A breaker's live mechanism is moved by an earthed steel slide outside its cover. An insulating lever between them is needed, 3,000 a year. Positions are (toward on, outward) in mm from the pivot of its carrying yoke, at mid-travel.
- Yoke: a 1.5 thick web, outer face at 39, from -17.5 to 4.5, with a 3.2 hole at -0.4 for a 2.9 × 9.5 tapping screw. A spring hook stands 2.2 above it behind -10.
- Slide: a saddle with walls 18 apart, centred at (-8, 68), roof at 77.5. Below 64.5 the walls curve apart with a radius of 4. It moves 14.3 toward on and 19.1 toward off, while the lever tilts 12° and 16.6°.
- Cover: a slot 14 wide, between heights 43.7 and 51, from -26.9 to 12.8 at its outer face, stops the lever.
- A 0.8 shutter at height 42.5 has a notch for the lever from -11.1 to 4.5.
- Force at the saddle: 80 N at the stops, 130 N with welded contacts.

The lever bridges live and earthed metal, so it is BMC. It is compression moulded, parted in its middle plane, with 0.5° of draft on each half. The screw hole lies across the draw and is drilled.

The head is round, 17.6 mm across in the 18 mm saddle, so its play stays 0.4 mm as it tilts. Only in the last 4 mm toward off, where it sinks to the curved foot of the walls, does the play grow, to 0.6 mm at the stop. The stem is 13 mm thick, 0.5 mm clear on each side of the cover's slot. Its front edge slopes so that at on it lies almost flat against the slot's end, which spreads the stop's force.

The foot sits on the yoke's web and ends at -5.8 mm, ahead of the spring's hook. A lip over the web's front edge keeps the lever from twisting on its screw. With the yoke blocked, the screw, 5.4 mm from the tipping edge, takes 130 × 29 / 5.4 = 700 N. The hold of its 9 mm deep hole must be tested.

The part in FreeCAD (millimetres):

```python
"""Toggle. Drawn as moulded: x along the breaker, toward on, y out of it.

The yoke's pivot is at (0, 32.5), so heights here are 32.5 more than in the brief.
"""

import math

import FreeCAD as App
import Part
from FreeCAD import Vector

T = 1.5
SADDLE_Y = -8
KNOB = Vector(SADDLE_Y, 100.5, 0)
KNOB_R = 8.8
ANCHOR = (-11.5, 71.5)
TOGGLE_SCREW = -0.4
TOGGLE_HOLE = 9
STEM_REAR, STEM_FRONT = [(-9.4, 73.5), (-12, 96)], [(4.5, 73.5), (-0.5, 96)]
Z = Vector(0, 0, 1)


def meet_knob(stem):
    """The point where a side of the stem runs into the knob."""
    foot, top = [Vector(x, y, 0) for x, y in stem]
    along = (top - foot).normalize()
    reach = (KNOB - foot).dot(along)
    off = (KNOB - foot - along * reach).Length
    return foot + along * (reach - math.sqrt(KNOB_R**2 - off**2))


def drafted(points, z1, draft):
    """The faces from the outline at z = 0, narrowing toward z1, and the end face.

    The points run counterclockwise; the knob's arc closes them.
    """
    inset = abs(z1) * math.tan(math.radians(draft))
    rise = Z * z1
    # inward normals: knob, each straight side, knob
    normals = [(KNOB - points[0]).normalize()]
    normals += [Z.cross(q - p).normalize() for p, q in zip(points, points[1:])]
    normals.append((KNOB - points[-1]).normalize())

    faces = []
    rim = []
    for p, a, b in zip(points, normals, normals[1:]):
        if a.cross(b).z > 0:
            corner = p + (a + b) * (inset / (1 + a.dot(b))) + rise
            rim.append((corner, corner))
        else:
            # an inner corner opens into a sliver of a cone
            start, end = p + a * inset + rise, p + b * inset + rise
            angle = math.degrees(a.getAngle(b))
            faces.append(Part.makeLine(p, start).revolve(p, Z * -1, angle))
            rim.append((start, end))

    for i in range(len(points) - 1):
        p, q = points[i], points[i + 1]
        faces.append(Part.Face(Part.makePolygon([p, q, rim[i + 1][0], rim[i][1], p])))

    sweep = 360 - math.degrees(normals[0].getAngle(normals[-1]))
    faces.append(Part.makeLine(points[-1], rim[-1][1]).revolve(KNOB, Z, sweep))

    edges = [e for f in faces for e in f.Edges
             if all(abs(v.Z - z1) < 1e-4 for v in e.Vertexes)]
    faces.append(Part.Face(Part.Wire(Part.sortEdges(edges)[0])))
    return faces


drilled = True

seat = ANCHOR[1]
side = [Vector(x, y, 0) for x, y in [
    STEM_REAR[0], (-5.8, seat + 2), (-5.8, seat), (4.7, seat), (4.7, seat - T),
    (7, seat - T), (7, seat + 2), STEM_FRONT[0]]]
side = [meet_knob(STEM_REAR)] + side + [meet_knob(STEM_FRONT)]

faces = []
for s in (-1, 1):
    faces += drafted(side, s * 6.5, draft=0.5)
skin = Part.makeCompound(faces)
skin.sewShape()
toggle = Part.makeSolid(skin.Shells[0])

if drilled:
    # starts 1 mm outside the seat
    hole = Part.makeCylinder(2.3 / 2, TOGGLE_HOLE + 1, Vector(TOGGLE_SCREW, seat - 1, 0), Vector(0, 1, 0))
    toggle = toggle.cut(hole)

result = toggle
Part.show(result)
```
